- Needed: 300 a year, for a quadcopter flown outdoors in dry weather.
- Job: hold a 1 kg battery pack, strapped beneath it, under the body.
- Datum: frame centre, x across, y toward the tail.
- Six posts with M3 threads end on its upper face, at x = ±16 and y = -61, 31 and 108 mm.
- A foam pad 4 mm thick, glued to its underside, keeps the pack off the heads of the posts' screws.
- The pack's middle must be able to sit anywhere from y = 0 to y = 92, to balance the aircraft with or without a camera.
- Straps are 20 mm wide, two to a pack.
- Leg brackets at y = 100 to 110 leave 85 mm between them.
- Load: 9.8 N standing, more in manoeuvres. Low mass matters.

The range of pack positions sets the length: the plate runs from y = -83 to 142 mm. It is flat, so I rout it from 1.5 mm carbon-fibre phenolic laminate.

For the forward position, straps pass through 22 x 3 mm slots at y = -31 and 1, and the plate widens to 63 mm to leave 5 mm outside them. For the rear position the plate is 45 mm wide and the straps go round it, kept in place by notches 2 mm deep at y = 70 and 125.

Two windows, 18 mm wide, save mass. Between them an 18 mm web joins the middle pair of posts. The most stressed section is at the y = 70 notches, with 23 mm of sheet left. The pack's whole weight at mid-span gives 9.8 N x 77 mm / 4 over 8.6 mm³, or 22 MPa.

The part in CadQuery (millimetres):

```python
"""Battery plate."""

import cadquery as cq

SHEET = 1.5
CORNER_R = 1.5
M3_CLEAR = 3.2
SLOT_W = 3  # strap slots
BAY_R = 3
STRAP_L = 22
BATTERY_SIDE = [(31.5, -46), (31.5, 16)]
BATTERY_END_W, BATTERY_ENDS, BATTERY_HIP = 45, (-83, 142), 53
BATTERY_POST_X, BATTERY_POST_Y = 16, (-61, 31, 108)  # it hangs on long standoffs
BATTERY_WINDOW_W, BATTERY_WINDOWS = 18, ((-71, 22), (40, 130))
STRAP_X, STRAP_SLOTS = 25, (-31, 1)
STRAP_NOTCH, STRAP_NOTCHES = (STRAP_L, STRAP_L + 4, 2), (70, 125)


def both_sides(points):
    return [(side * x, y) for x, y in points for side in (1, -1)]


def whole(half):
    """A symmetric outline from its right half."""
    return half + [(-x, y) for x, y in reversed(half) if x]


HANGER_POSTS = both_sides([(BATTERY_POST_X, y) for y in BATTERY_POST_Y])


def notch(size, edge):
    """Half of a notch in an edge that far from the middle, as (along the edge, from the middle)."""
    floor, mouth, depth = size
    return [(floor / 2, edge - depth), (mouth / 2, edge)]


def battery_window(start, end):
    return (
        cq.Workplane("XY")
        .box(BATTERY_WINDOW_W, end - start, SHEET, centered=(True, True, False))
        .edges("|Z")
        .fillet(BAY_R)
        .translate((0, (start + end) / 2, 0))
    )


edge, (front, rear) = BATTERY_END_W / 2, BATTERY_ENDS
half = notch(STRAP_NOTCH, edge)
notches = [(x, y + along) for y in STRAP_NOTCHES for along, x in [(-along, x) for along, x in reversed(half)] + half]
plate = (
    cq.Workplane("XY")
    .polyline(whole([(edge, front), *BATTERY_SIDE, (edge, BATTERY_HIP), *notches, (edge, rear)]))
    .close()
    .extrude(SHEET)
    .edges("|Z")
    .fillet(CORNER_R)
)
for start, end in BATTERY_WINDOWS:
    plate = plate.cut(battery_window(start, end))

result = (
    plate.faces(">Z")
    .workplane(origin=(0, 0, 0))
    .pushPoints(both_sides([(STRAP_X, y) for y in STRAP_SLOTS]))
    .slot2D(STRAP_L, SLOT_W, 90)
    .cutThruAll()
    .pushPoints(HANGER_POSTS)
    .circle(M3_CLEAR / 2)
    .cutThruAll()
)
```
